How far a glue valve opens decides how much glue flows. The operator sets this with a small part on top of the valve, which this brief describes.

- It sits on an M5 x 0.8 stud that moves down with the piston. The stud ends 11 mm above the valve's lid when the valve is shut.
- It must stop the stud after 1.5 mm by landing on the anodised aluminium lid.
- The stud's hole in the lid opens to 8.6 mm at the surface. Four screw heads begin 11 mm from the centre.
- A locking knob is screwed down on top of it and needs at least 5 mm of thread.
- It lands with 160 N at every shot and must not dent the lid.
- It is turned with bare fingers.
- 400 a year.

Landing at every shot wears a soft part, so this is 303 stainless, turned from bar and knurled for the fingers.

- The diameter is 13 mm. Outside the lid's 8.6 mm opening that leaves a ring of 75 mm², so 160 N presses with 2.1 MPa, which the lid bears easily. It also stays 4.5 mm clear of the screw heads.
- The lower face is flat to its full diameter; only the upper edge has a chamfer, 0.3 mm.
- The height is 3 mm. With a 1.5 mm gap below, it ends 4.5 mm above the lid and leaves 6.5 mm of stud for the knob.
- The M5 thread runs right through. One turn changes the stroke by 0.8 mm, so the full 1.5 mm takes nearly two turns and can be set finely.

The model, in build123d:

```python
"""Stroke nut. Knurled; it sets the stroke. Its flat face lands on 75 mm2 of the lid."""

from build123d import *

LEAD_IN = 0.3
STROKE_NUT_D = 13
STROKE_NUT_L = 3


def outline(points, mode=Mode.ADD):
    turn = sum(a[0] * b[1] - a[1] * b[0] for a, b in zip(points, [*points[1:], points[0]]))
    Polygon(*(points if turn > 0 else points[::-1]), align=None, mode=mode)


def turned(*points, mode=Mode.ADD):
    """A body of revolution about z through (diameter, z) points."""
    with BuildSketch(Plane.XZ) as half:
        outline([(d / 2, z) for d, z in points])
    revolve(half.sketch, Axis.Z, mode=mode)


with BuildPart() as nut:
    turned((5, 0), (STROKE_NUT_D, 0), (STROKE_NUT_D, STROKE_NUT_L - LEAD_IN), (STROKE_NUT_D - 2 * LEAD_IN, STROKE_NUT_L), (5, STROKE_NUT_L))

result = nut.part
```
